A wafer lift's moving member joins a ball nut, two guide blocks, a shaft clamp and a sensor flag; 300 a year. Datum is the screw axis at the blocks' mid-height. The blocks (34 mm wide at x ±39.5, seats 8 mm in front) have two M4 threads 26 apart, 6 deep; their end caps reach 22 mm up and down and must never strike. The nut has a 24 mm body and, towards the chamber, a flange 40 across, 30 over flats, 10 thick, with M4 on a 32 mm circle. The clamp bolts on 28 mm in front (M4 at ±17.25 × ±15.5, 4 mm dowels at x ±10), the flag at x 59 (M3, 14.5 in front, 10 away from the chamber and 8 towards it), its arm reaching in at 24. A fixed wall lies 16 mm behind; buffers meet the carriage at x ±55.5 at the chamber end and at x ±44 at the other. There the carriage lands 7 mm inside the underside of a plate, which is cut 3 mm deeper for the end caps. The plate's nose stays between the blocks, its front 15 mm in front and 27 mm wide, widening evenly to 43 at 4.3 mm in front. The shaft, 60 mm in front, brings up to 1,070 N either way.

Both block seats are cut in one pass, then the nut's bore and seat together, so that the screw runs parallel to the rails. The piece is milled from 6061-T6 and anodised.

The body is 118 × 40 × 20 mm. At the chamber end two heels add 3 mm. They reach 23 mm from mid-height, so they land while the end caps are still 1 mm clear.

Behind the body a housing 23 mm deep holds the nut and stays 1 mm off the wall. Its left face lies against the left block and squares the carriage; the right side has 0.5 mm of air. The nut bore is 24.5 mm, so the nut can shift 0.25 mm and find the screw's axis before it is tightened.

A pocket 8 mm deep clears the nut flange by 1 mm at its flat and by 0.8 mm at the sloping sides. A like pocket at the other end clears the plate's nose by 1 mm. Block screws sit in counterbores 8.5 deep, so an M4 × 16 enters the block by 4.5 mm.

CAD program (build123d, mm):

```python
"""Carriage. Its y runs along the travel, away from the chamber, from the blocks' mid-height; its z points to the front from the block seats, which lie 8 mm in front of the screw's axis.
SEAT_Y, BLOCK_Y and GROOVE_Y are measured to the rear from the screw's axis instead."""

from math import cos, radians, sin
from build123d import *

PITCH = {2: 0.4, 3: 0.5, 4: 0.7, 5: 0.8}
TAP_DRILL = {2: 1.6, 3: 2.5, 4: 3.3, 5: 4.2}
CLEAR = {2: 2.4, 3: 3.4, 4: 4.5, 5: 5.5, 6: 6.6}
CBORE = {4: 8, 5: 9.5}
RUN_OUT = 3  # pitches of drilled hole under a blind thread
EDGE = 1  # chamfer on the body
LEAD_IN = 0.3
DOWEL_PRESS = 3.98
DOWEL_DRILL, DOWEL_HOLE, DOWEL_RUN_OUT = 3.8, 6.5, 1
BORE_EDGE = 0.5
FRAME_W = 118
SEAT_Y = 16
RAIL_X = 39.5
BLOCK_W = 34
BLOCK_H = 24
BLOCK_HOLE_PITCH = 26
SMALL_THREAD = 7.5
NUT_PCD = 32
NUT_HOLE_ANGLE = 30
NUT_SCREWS = [(i * NUT_PCD / 2 * cos(radians(NUT_HOLE_ANGLE)), j * NUT_PCD / 2 * sin(radians(NUT_HOLE_ANGLE))) for i in (-1, 1) for j in (-1, 1)]
CARRIAGE_Z, CARRIAGE_H, CARRIAGE_T = 78, 40, 20
BLOCK_Y = SEAT_Y - BLOCK_H
BLOCK_SCREWS = [(x + dx, 0) for x in (-RAIL_X, RAIL_X) for dx in (-BLOCK_HOLE_PITCH / 2, BLOCK_HOLE_PITCH / 2)]
BLOCK_CBORE = 8.5  # leaves 4.5 of screw in the block
BOSS_LEFT, BOSS_RIGHT = BLOCK_W / 2 - RAIL_X, 22  # the left block lies against the nut housing
BOSS_H, BOSS_TOP, NUT_SEAT = 23, 12, -8.5  # the nut's flange and screws face the chamber
NUT_BORE = 24.5  # lets the nut find the screw's axis before it is tightened
POCKET_MOUTH, POCKET_W, POCKET_H, POCKET_R = 40, 28, 8, 3.5  # one for the nut's flange, one for the plate's nose
HEEL_X, HEEL_H, HEEL_R = 52.5, 3, 6.5  # a heel on each side of the chamber end stands beyond the blocks' end caps
GROOVE_X, GROOVE_Y, GROOVE_W, GROOVE_H = 26.5, -23.5, 5, 12  # for the flag's arm
CARRIAGE_THREAD = 9.5
CLAMP_SCREW_X = 17.25
BRACKET_SCREWS = [(x, y) for x in (-CLAMP_SCREW_X, CLAMP_SCREW_X) for y in (-15.5, 15.5)]
BRACKET_DOWELS = [(-10, 0), (10, 0)]
FLAG_SCREWS = [(-14.5, z) for z in (70, 88)]  # in the carriage's right end: distance to the rear from the screw's axis, and height, with the blocks' mid-height at CARRIAGE_Z
DOWN = (Align.CENTER, Align.CENTER, Align.MAX)
FACE_FRONT = Rot(90, 0, 0)
FACE_RIGHT = Rot(0, 90, 0)


def on(points, z, facing=Rot(0, 0, 0)):
    """Places at the points, on the level z."""
    return [Pos(x, y, z) * facing for x, y in points]


def tapped(size, depth):
    """A blind thread with the drilled run-out under it."""
    Cylinder(size / 2, depth, align=DOWN, mode=Mode.SUBTRACT)
    Cylinder(TAP_DRILL[size] / 2, depth + RUN_OUT * PITCH[size], align=DOWN, mode=Mode.SUBTRACT)


def seat(d, depth, lead=LEAD_IN):
    """A bore with a lead-in chamfer."""
    Cylinder(d / 2, depth, align=DOWN, mode=Mode.SUBTRACT)
    Cone(d / 2, d / 2 + lead, lead, align=DOWN, mode=Mode.SUBTRACT)


def dowel_hole(d):
    """A blind reamed hole with the drilled run-out under it."""
    seat(d, DOWEL_HOLE)
    Cylinder(DOWEL_DRILL / 2, DOWEL_HOLE + DOWEL_RUN_OUT, align=DOWN, mode=Mode.SUBTRACT)


def outer_rim(part, end):
    """The outline of the lowest (0) or highest (-1) face."""
    return part.faces().sort_by(Axis.Z)[end].outer_wire().edges()


half, high = FRAME_W / 2, CARRIAGE_H / 2
with BuildPart() as carriage:
    with BuildSketch() as outline:
        side = [(HEEL_X - HEEL_H, -high), (HEEL_X, -high - HEEL_H), (half, -high - HEEL_H), (half, high)]
        Polygon(*side, *[(-x, y) for x, y in reversed(side)], align=None)
        fillet(outline.vertices().group_by(Axis.Y)[1], HEEL_R)
        left, *_, right = outline.vertices().group_by(Axis.X)
        chamfer(left + right, EDGE)
    extrude(amount=CARRIAGE_T)
    chamfer(outer_rim(carriage, -1), EDGE)
    with Locations((BOSS_LEFT, NUT_SEAT)):  # nut housing
        Box(BOSS_RIGHT - BOSS_LEFT, BOSS_TOP - NUT_SEAT, BOSS_H, align=(Align.MIN, Align.MIN, Align.MAX))
    for end, floor in ((-high, NUT_SEAT), (high, BOSS_TOP)):
        with BuildSketch(Plane.XZ.offset(-end)) as pocket:
            Polygon((-POCKET_MOUTH / 2, 0), (POCKET_MOUTH / 2, 0), (POCKET_W / 2, POCKET_H), (-POCKET_W / 2, POCKET_H), align=None)
            fillet(pocket.vertices().group_by(Axis.Y)[-1], POCKET_R)
        extrude(amount=end - floor, mode=Mode.SUBTRACT)
    with BuildSketch(Plane.XZ.offset(-high)):
        with Locations((GROOVE_X + half, BLOCK_Y - GROOVE_Y)):
            SlotCenterToCenter(FRAME_W, GROOVE_W)
    extrude(amount=GROOVE_H, mode=Mode.SUBTRACT)
    with Locations(Pos(0, NUT_SEAT, BLOCK_Y) * FACE_FRONT):
        seat(NUT_BORE, CARRIAGE_H, BORE_EDGE)
    with Locations([Pos(x, NUT_SEAT, BLOCK_Y - y) * FACE_FRONT for x, y in NUT_SCREWS]):
        tapped(4, CARRIAGE_THREAD)
    with Locations([Pos(half, z - CARRIAGE_Z, BLOCK_Y - y) * FACE_RIGHT for y, z in FLAG_SCREWS]):
        tapped(3, SMALL_THREAD)
    with Locations(on(BLOCK_SCREWS, CARRIAGE_T)):
        CounterBoreHole(CLEAR[4] / 2, CBORE[4] / 2, BLOCK_CBORE, CARRIAGE_T)
    with Locations(on(BRACKET_SCREWS, CARRIAGE_T)):
        tapped(4, CARRIAGE_THREAD)
    with Locations(on(BRACKET_DOWELS, CARRIAGE_T)):
        dowel_hole(DOWEL_PRESS)

result = carriage.part
```
